Please design the body of a pull starter for a small engine, 200,000 a year. Datum: crankshaft axis, z towards the engine, mm.

- M5 bolts in 8 mm flanged steel sleeves, 4.5 deep: x ±31.5, y −41.5, face z 9; and x 0, y 42, face z 2.3.
- Tank pads, 26 x 10: x ±25.7, y −68.3, z 10 to 0.
- Reel, 61 diameter, z −28.7 to −13.5. It turns on the body: bore 10.8, opening to 13.5 below z −25.3; it rests at z −12. Its hub, with the same 13.5 bore, runs on inside the spring to z −35.5.
- Retaining screw, 5 x 18, seated at z −8.5.
- Behind the reel, a strip spring 8 wide, coiled 56 across, outer hook at the top.
- Rope: z −21.1, 25.6 off axis, 25° right of upright, through a 7 mm eyelet seated 34.5 along it.

Loads: 150 N on the rope, 257 N sideways at z −6.8. −20 to 85 °C. Cooling air: 700 mm².

One moulding in PA6-GF30 can hold every interface, so the walls are 2.2 mm and nearly everything opens along the crankshaft axis. Only the rope guide needs a side core.

The post decides the strength. Both loads bend it at its root: (150 × 14.5 + 257 × 28.9) / 227 mm³ = 42 MPa. I step it from 10.5 to 13.2 mm, as the reel's bore allows, add a 1.5 mm fillet, and thicken the floor round it to 4.2 mm. A 6 mm core from outside keeps the root from sinking.

A ring wall of 56 mm bore cases the spring and ends in a rounded anchor for its hook. Six ribs on the well's wall stand 0.5 to 0.8 mm off the reel, so that the rope cannot leave its groove.

The lower bolt bosses are tall and stepped, and ribs tie them to the pad pockets. Three curved slots, about 820 mm² together, let the air in.

CAD program (FreeCAD, mm):

```python
"""Housing."""

import FreeCAD as App
import Part
from FreeCAD import Vector
from math import asin, copysign, cos, radians, sin, sqrt, tan

WALL, DRAFT = 2.2, 1
ARCH_R, ARCH_UP = 52.5, 2
FOOT_DOWN, FOOT_W, FOOT_R = 78, 85, 5
RIM_H, FOOT_H, FOOT_STEP = 8, 10, 54
FOOT_GAP, CORNER_FILL = 63, 70
RIM_T, RIM_DRAFT, SILL_H = 2, 4, 1.5
POCKET_X, POCKET_DOWN, POCKET_L, POCKET_W, POCKET_R, POCKET_WALL = 25.7, 68.3, 31.2, 15, 5, 2.4
MARK_D, MARK_DEPTH = 6, 0.3
MARKS = [(10, 44.5), (40.5, 11.5), (0, -68.3)]
MARK_PAIRS = [(15, -45), (42.3, -32.6), (38.2, -57), (24.7, -69.3)]
VENT_IN, VENT_OUT, VENT_R, LIP_W, LIP_H = 41.5, 48.2, 1.8, 1.8, 1.2
VENT_ANGLES = [(100, 160), (168.5, 224), (-44, 7.5)]
VENT_STOP = 12.3
BOLT_X, BOLT_DOWN, BOLT_UP = 31.5, 41.5, 42
SLEEVE_D = 8
SLEEVE_L = 4.5
BOSS_R, BOSS_H, SHOULDER_R, SHOULDER_H, BOSS_FOOT_R = 6.2, 9, 8, 7.5, 9.2
HEAD_ROOM_R = 6
TOP_BOSS_H = SLEEVE_L - WALL
LOW_BOLTS = [(-BOLT_X, -BOLT_DOWN), (BOLT_X, -BOLT_DOWN)]
SEATS = [(0, BOLT_UP, -WALL), *((x, y, BOSS_H - SLEEVE_L) for x, y in LOW_BOLTS)]
RIB_T, FORK_H, STRUT_H = 1.7, 11, 8
FORK = [(39.8, -44.8), (30.4, -50.7), (28, -48.2)]
BAR_UP, BAR_L, BAR_T, BAR_H = 50, 10.5, 1.3, 2.5
CRADLE = [(0, 34.5), (5.2, 34.5), (7, 36), (8.2, 39), (7.3, 39.2), (6, 36.8), (4.6, 35.7), (0, 35.7)]
CRADLE_H = 3.5
BRIDGE_W = 7  # joins the cradle to the top boss, level with its face
CAM_FLOOR = -9
REEL_TOP = -13.5
REEL_WALL, GROOVE_W = 2, 11.2
ROPE_Z = REEL_TOP - REEL_WALL - GROOVE_W / 2
WEB_TOP = ROPE_Z - GROOVE_W / 2
REEL_BACK = WEB_TOP - REEL_WALL
STRIP_T, STRIP_W = 0.4, 8
FLOOR = REEL_BACK - STRIP_W - 0.4
END_PLAY = 0.5
POST_TOP = CAM_FLOOR + END_PLAY
WELL_R, WELL_DRAFT, MOUTH_R = 34.4, 2, 3.5
GUARD_R, GUARD_W, GUARD_T = 31.3, 3.4, 1.8  # ribs that keep the rope in its groove
GUARD_ANGLES = (-144, -90, -36, 54, 126, 180)
TIE_ANGLES, TIE_T = (-117, -63, *GUARD_ANGLES), 1.2  # low ribs between the spring case and the well's wall
FLOOR_R = 1.5
CROWN_R, BACK = 13, FLOOR - 4.2  # the floor thickens toward the post, which takes the rope's pull
CASE_R, CASE_WALL, CASE_H, CASE_GAP, ANCHOR_ANGLE = 28, 1.8, STRIP_W - 0.2, 14, 90
POST_D = 10.5
POST_TIP_D = 8.2
POST_ROOT_D = 13.2
POST_DRAFT = 0.5
POST_SHOULDER, CONE_TOP, CONE_H, ROOT_FILLET = -12, -24.2, 1.25, 1.5
PILOT_D, PILOT_DEPTH, POST_CORE_D = 4.2, 19.5, 6
DRUM_R = 22.8
ROPE_D = 3
LAYER = 2.6
LAYERS = [DRUM_R + ROPE_D / 2 + k * LAYER for k in range(2)]
ROPE_R = sum(LAYERS) / 2
PULL_LEAN, GUIDE_END, GUIDE_R, GUIDE_L = 25, 34.5, 7, 23
EYELET_D = 7
EYELET_SEAT = 6
PASSAGE_L, HOLLOW_DEPTH = 19, 12
HOOK_R = 1.8
HOOK_PLAY = 0.15
STRIP_GAP = 0.05
ARBOR_END = FLOOR + ROOT_FILLET + 0.1
STRIP_OUT = CASE_R - STRIP_T / 2 - STRIP_GAP
ANCHOR_R = HOOK_R - STRIP_T / 2 - HOOK_PLAY
SCREW_D = 5
ORIGIN, X_AXIS, Z_AXIS = Vector(0, 0, 0), Vector(1, 0, 0), Vector(0, 0, 1)
PULL = (App.Placement(ORIGIN, App.Rotation(Z_AXIS, -PULL_LEAN))
        * App.Placement(Vector(ROPE_R, GUIDE_END, ROPE_Z), App.Rotation())
        * App.Placement(ORIGIN, App.Rotation(X_AXIS, -90)))  # the guide's face; z runs out along the rope


def polar(r, angle):
    return r * cos(radians(angle)), r * sin(radians(angle))


def lean(height, angle=DRAFT):
    return abs(height) * tan(radians(angle))


def post_side():
    """The post's bearing faces from the top down, as points of a profile."""
    r, root, cone_foot = POST_D / 2, POST_ROOT_D / 2, CONE_TOP - CONE_H
    return [(r, POST_SHOULDER), (r + lean(CONE_TOP - POST_SHOULDER, POST_DRAFT), CONE_TOP, ROOT_FILLET),
            (root, cone_foot, 0.6), (root + lean(ARBOR_END - cone_foot, POST_DRAFT), ARBOR_END)]


def contour(*edges):
    """A closed wire of lines, given by two points each, and arcs, given by three."""
    curves = []
    for edge in edges:
        points = [Vector(*p) for p in edge]
        curve = Part.Arc(*points) if len(points) == 3 else Part.LineSegment(*points)
        curves.append(curve.toShape())
    return Part.Wire(curves)


def polygon(points):
    return Part.makePolygon([*points, points[0]])


def rectangle(length, width, x=0, y=0):
    """The corners of a rectangle centred on (x, y), counterclockwise."""
    return [Vector(x + i * length / 2, y + j * width / 2, 0) for i, j in ((-1, -1), (1, -1), (1, 1), (-1, 1))]


def end_face(body, up=1):
    """The top face of a prism, or its bottom face if up is -1."""
    return max(body.Faces, key=lambda f: up * f.CenterOfMass.z)


def rounded(wire, radius):
    """The face within the wire, with all its corners rounded."""
    prism = Part.Face(wire).extrude(Vector(0, 0, -1))
    upright = [e for e in prism.Edges if abs(e.tangentAt(e.FirstParameter).z) > 0.5]
    return end_face(prism.makeFillet(radius, upright))


def drafted(face, z0, z1, angle=DRAFT, end_r=0):
    """A prism on a face without sharp corners, whose walls lean in from z0 to z1, where its edge may be rounded.

    It starts 1 mm before z0, with upright walls up to there.
    """
    up = 1 if z1 > z0 else -1
    body = face.translated(Vector(0, 0, z0 - up)).extrude(Vector(0, 0, z1 - z0 + up))
    body = body.makeChamfer(abs(z1 - z0), lean(z1 - z0, angle), end_face(body, up).Edges)
    if end_r:
        body = body.makeFillet(end_r, end_face(body, up).Edges)
    return body


def drafted_polygon(points, z0, z1, angle=DRAFT):
    """A prism from z0 to z1 on a counterclockwise polygon, whose walls lean in toward z1 and meet in sharp corners."""
    points = [Vector(*p) for p in points]
    count, shift = len(points), lean(z1 - z0, angle)
    low, high = [], []
    for i, point in enumerate(points):
        before = (point - points[i - 1]).normalize()
        after = (points[(i + 1) % count] - point).normalize()
        low.append(point + Vector(0, 0, z0))
        high.append(point + (after - before) * (shift / before.cross(after).z) + Vector(0, 0, z1))
    walls = [[low[i - 1], low[i], high[i], high[i - 1]] for i in range(count)]
    faces = [Part.Face(polygon(corners)) for corners in (low[::-1], high, *walls)]
    return Part.Solid(Part.Shell(faces))


def turned(*points):
    """A solid of revolution about z through (r, z) or (r, z, corner radius)."""
    corners = [Vector(p[0], 0, p[1]) for p in points]
    bends = []
    for i, corner in enumerate(corners):
        if len(points[i]) < 3:
            bends.append((corner,))
            continue
        radius = points[i][2]
        before = (corner - corners[i - 1]).normalize()
        after = (corners[(i + 1) % len(corners)] - corner).normalize()
        inward = (after - before).normalize()
        half_turn = before.getAngle(after) / 2
        reach = radius * tan(half_turn)
        bends.append((corner - before * reach,
                      corner + inward * (radius / cos(half_turn) - radius),
                      corner + after * reach))
    edges = []
    for i, bend in enumerate(bends):
        edges.append((bends[i - 1][-1], bend[0]))
        if len(bend) == 3:
            edges.append(bend)
    return Part.Face(contour(*edges)).revolve(ORIGIN, Z_AXIS, 360)


def band(path, width):
    """The corners of the strip of that width along a path with one bend."""
    start, bend, end = (Vector(*p) for p in path)
    u, v, up = (bend - start).normalize(), (end - bend).normalize(), Vector(0, 0, 1)
    right, left = ([start + up.cross(u) * s, bend + (v - u) * (s / u.cross(v).z), end + up.cross(v) * s]
                   for s in (-width / 2, width / 2))
    return right + left[::-1]


def outline(inset=0):
    """The plan, or a smaller one whose edge runs that far inside it."""
    side_r = ((ARCH_R - FOOT_W / 2) ** 2 + (ARCH_UP + FOOT_DOWN) ** 2) / (2 * ARCH_R - FOOT_W)
    turn = asin((ARCH_UP + FOOT_DOWN - FOOT_R) / (side_r - FOOT_R))
    x, y = ARCH_R - side_r + (side_r - FOOT_R) * cos(turn), FOOT_R - FOOT_DOWN  # centre of the foot's corner
    r = FOOT_R - inset
    corner_mid, side_mid = (turn + radians(90)) / 2, turn / 2
    right = [
        (x, y - r),
        (x + r * cos(corner_mid), y - r * sin(corner_mid)),
        (x + r * cos(turn), y - r * sin(turn)),
        (ARCH_R - side_r + (side_r - inset) * cos(side_mid), ARCH_UP - (side_r - inset) * sin(side_mid)),
        (ARCH_R - inset, ARCH_UP),
    ]
    points = right + [(0, ARCH_UP + ARCH_R - inset)] + [(-px, py) for px, py in reversed(right)]
    arcs = [points[i:i + 3] for i in range(0, len(points) - 2, 2)]
    return Part.Face(contour(*arcs, (points[-1], points[0])))


def inside_rim():
    """The room within the rim; the lower corners are filled up to the pockets."""
    grow = 2 * lean(FOOT_H, RIM_DRAFT)
    room = drafted(outline(RIM_T), FOOT_H, 0, RIM_DRAFT)
    for x in (-ARCH_R, ARCH_R):
        corner = rectangle(2 * ARCH_R - FOOT_GAP + grow, 2 * (FOOT_DOWN - CORNER_FILL) + grow, x, -FOOT_DOWN)
        room = room.cut(drafted_polygon(corner, 0, FOOT_H + 2, RIM_DRAFT))
    return room


def rim_steps():
    """What is taken off the rim between its two raised corners: a little over the arch, and all but a sill at the foot."""
    arch = rectangle(5 * ARCH_R, 4 * ARCH_R, 0, 2 * ARCH_R - FOOT_STEP)
    foot = rectangle(FOOT_GAP + 0.4, ARCH_R, 0, -POCKET_DOWN - ARCH_R / 2)
    return [drafted_polygon(arch, FOOT_H, RIM_H, RIM_DRAFT), drafted_polygon(foot, FOOT_H, SILL_H, RIM_DRAFT)]


def vent_corners(angle):
    """The inner and outer edge of the vents at an angle; near the top boss they stop at an upright line."""
    x = VENT_IN * cos(radians(angle))
    if abs(x) < VENT_STOP:
        x = copysign(VENT_STOP, x)
        return (x, sqrt(VENT_IN**2 - x**2)), (x, ARCH_UP + sqrt(VENT_OUT**2 - x**2))
    across, along = polar(ARCH_UP, angle)
    return polar(VENT_IN, angle), polar(along + sqrt(VENT_OUT**2 - across**2), angle)


def vent(start, end):
    (in_0, out_0), (in_mid, out_mid), (in_1, out_1) = (vent_corners(a) for a in (start, (start + end) / 2, end))
    slot = contour((out_0, out_mid, out_1), (out_1, in_1), (in_1, in_mid, in_0), (in_0, out_0))
    return rounded(slot, VENT_R)


def dome():
    """The outside of the well."""
    r, back = WELL_R + WALL, FLOOR - WALL
    return turned((0, 0), (r + WALL, 0), (r + WALL, -WALL), (r - lean(WALL, WELL_DRAFT), -WALL, WALL / 2),
                  (r - lean(back, WELL_DRAFT), back, FLOOR_R + WALL), (CROWN_R, BACK), (0, BACK))


def on_guide(shape):
    """The shape, moved from the origin to the guide's face."""
    shape.Placement = PULL * shape.Placement
    return shape


def rope_guide():
    """A round-backed tower on the outside of the well, which runs back until it meets the well's wall."""
    x, y = polar(GUIDE_R, -DRAFT)
    root = ROPE_Z + WALL / 2
    left, right = (-x - lean(root), root), (x + lean(root), root)
    tower = contour(((-x, -y), (0, GUIDE_R), (x, -y)), ((x, -y), right), (right, left), (left, (-x, -y)))
    return on_guide(Part.Face(tower).extrude(Vector(0, 0, -GUIDE_L)))


def guide_hollow():
    """The tower is cored from its face, between the rope passage and the plate."""
    near, far = -EYELET_D / 2 - WALL, ROPE_Z + WALL + 1.2
    hollow = rounded(polygon(rectangle(2 * (GUIDE_R - 1.8), near - far, 0, (near + far) / 2)), 1)
    return on_guide(drafted(hollow, 0, -HOLLOW_DEPTH))


def rope_passage():
    r = EYELET_D / 2
    return on_guide(turned((0, 0), (r, 0), (r, -EYELET_SEAT), (r - 0.15, -PASSAGE_L), (0, -PASSAGE_L)))


def spring_case():
    """The ring wall round the rewind spring; it ends in the anchor for the outer hook."""
    top, slope = FLOOR + CASE_H, lean(CASE_H, POST_DRAFT)
    ring = turned((CASE_R, FLOOR), (CASE_R + CASE_WALL, FLOOR), (CASE_R + CASE_WALL - slope, top), (CASE_R + slope, top))
    gap = drafted_polygon([(0, 0), polar(2 * CASE_R, ANCHOR_ANGLE - CASE_GAP), polar(2 * CASE_R, ANCHOR_ANGLE)],
                          FLOOR, top, -POST_DRAFT)
    anchor = Part.makeCone(ANCHOR_R, ANCHOR_R - slope, CASE_H, Vector(STRIP_OUT + HOOK_R, -HOOK_PLAY, FLOOR))
    case = ring.cut(gap).fuse(anchor.rotated(ORIGIN, Z_AXIS, ANCHOR_ANGLE))
    start = CASE_R + CASE_WALL / 2
    tie = drafted_polygon(rectangle(WELL_R - start, TIE_T, (start + WELL_R) / 2), FLOOR, top, POST_DRAFT)
    for angle in TIE_ANGLES:
        case = case.fuse(tie.rotated(ORIGIN, Z_AXIS, angle))
    return case


# Plate, rim and pockets
housing = drafted(outline(), FOOT_H, -WALL, RIM_DRAFT, WALL).cut(
    Part.makeBox(4 * ARCH_R, 4 * ARCH_R, FOOT_H, Vector(-2 * ARCH_R, -2 * ARCH_R, FOOT_H)))
housing = housing.cut(inside_rim())
for step in rim_steps():
    housing = housing.cut(step)
pocket = drafted(rounded(polygon(rectangle(POCKET_L, POCKET_W)), POCKET_R), 0, FOOT_H)
pad = drafted(rounded(polygon(rectangle(POCKET_L - 2 * POCKET_WALL, POCKET_W - 2 * POCKET_WALL)),
                      POCKET_R - POCKET_WALL), FOOT_H, 0, end_r=1)
for x in (-POCKET_X, POCKET_X):
    place = Vector(x, -POCKET_DOWN, 0)
    housing = housing.fuse(pocket.translated(place)).cut(pad.translated(place))

# Well and rope guide
housing = housing.fuse(rope_guide()).cut(guide_hollow()).fuse(dome())
housing = housing.cut(turned((0, 1), (WELL_R + MOUTH_R + 1, 1), (WELL_R + MOUTH_R + 1, 0), (WELL_R, 0, MOUTH_R),
                             (WELL_R - lean(FLOOR, WELL_DRAFT), FLOOR, FLOOR_R), (0, FLOOR)))
housing = housing.cut(rope_passage())
guard = drafted_polygon(rectangle(GUARD_W, GUARD_T, GUARD_R - lean(REEL_TOP - FLOOR) + GUARD_W / 2),
                        FLOOR, REEL_TOP - REEL_WALL / 2)
for angle in GUARD_ANGLES:
    housing = housing.fuse(guard.rotated(ORIGIN, Z_AXIS, angle))

# Spring case and post, the post cored from outside
housing = housing.fuse(spring_case())
*side, (root, _) = post_side()
housing = housing.fuse(
    turned((0, POST_TOP), (POST_TIP_D / 2, POST_TOP, 0.3), (POST_TIP_D / 2 + 0.04, POST_SHOULDER, 0.2), *side,
           (root + 0.02, FLOOR, ROOT_FILLET), (POST_D, FLOOR), (POST_D, FLOOR - 1), (0, FLOOR - 1)))
pilot_end = POST_TOP - PILOT_DEPTH
housing = housing.cut(
    turned((0, POST_TOP), (SCREW_D / 2 + 0.1, POST_TOP), (SCREW_D / 2 + 0.05, POST_SHOULDER),
           (PILOT_D / 2 + 0.07, POST_SHOULDER - 0.5), (PILOT_D / 2 - 0.07, pilot_end), (0, pilot_end)))
housing = housing.cut(
    turned((0, pilot_end - WALL), (POST_CORE_D / 2 - 0.1, pilot_end - WALL, 1),
           (POST_CORE_D / 2 + 0.1, BACK), (0, BACK)))

# Vents with raised lips
for angles in VENT_ANGLES:
    slot = vent(*angles)
    lip = slot.makeOffset2D(LIP_W)
    housing = housing.fuse(drafted(lip, 0, LIP_H, 25)).cut(drafted(slot, LIP_H, -WALL))

# Bolt bosses and their ribs
boss = turned((0, -1), (BOSS_FOOT_R + 1.5, -1), (BOSS_FOOT_R + 1.5, 0), (BOSS_FOOT_R, 0, 1.2), (SHOULDER_R, SHOULDER_H, 0.6),
              (BOSS_R, SHOULDER_H), (BOSS_R - 0.2, BOSS_H), (0, BOSS_H))
for x, y in LOW_BOLTS:
    housing = housing.fuse(boss.translated(Vector(x, y, 0)))
top_boss = turned((0, -2), (BOSS_R + 0.2, -2), (BOSS_R, TOP_BOSS_H, 0.4), (0, TOP_BOSS_H))
housing = housing.fuse(top_boss.translated(Vector(0, BOLT_UP, 0)))
half = CRADLE[1:-1]
housing = housing.fuse(drafted_polygon(half + [(-x, y) for x, y in reversed(half)], -MOUTH_R, CRADLE_H, DRAFT / 2))
housing = housing.fuse(
    Part.makeBox(BRIDGE_W, WALL, TOP_BOSS_H + 1, Vector(-BRIDGE_W / 2, BOLT_UP - BOSS_R - WALL / 4, -1)))
x, r = (BAR_L - BAR_T) / 2, BAR_T / 2
bar = contour(((-x, -r), (x, -r)), ((x, -r), (x + r, 0), (x, r)), ((x, r), (-x, r)), ((-x, r), (-x - r, 0), (-x, -r)))
housing = housing.fuse(Part.Face(bar).extrude(Vector(0, 0, BAR_H)).translated(Vector(0, BAR_UP, 0)))
strut_l = POCKET_DOWN - POCKET_W / 2 + FORK[1][1] + 1
strut = drafted_polygon(rectangle(RIB_T, strut_l, FORK[1][0] + 0.4, FORK[1][1] - strut_l / 2), 0, STRUT_H, DRAFT / 2)
for rib in (drafted_polygon(band(FORK, RIB_T), 0, FORK_H, DRAFT / 2), strut):
    housing = housing.fuse(rib).fuse(rib.mirror(ORIGIN, X_AXIS))
head_room = turned((0, 0), (HEAD_ROOM_R, 0), (HEAD_ROOM_R + lean(40, POST_DRAFT), -40), (0, -40))
for seat in SEATS:
    housing = housing.cut(Part.makeCylinder(SLEEVE_D / 2, SLEEVE_L, Vector(*seat)))
    housing = housing.cut(head_room.translated(Vector(*seat)))

# Ejector marks
for x, y in [*MARKS, *((side * x, y) for x, y in MARK_PAIRS for side in (-1, 1))]:
    housing = housing.cut(Part.makeCylinder(MARK_D / 2, MARK_DEPTH, Vector(x, y, -MARK_DEPTH)))

result = housing.removeSplitter()
Part.show(result)
```
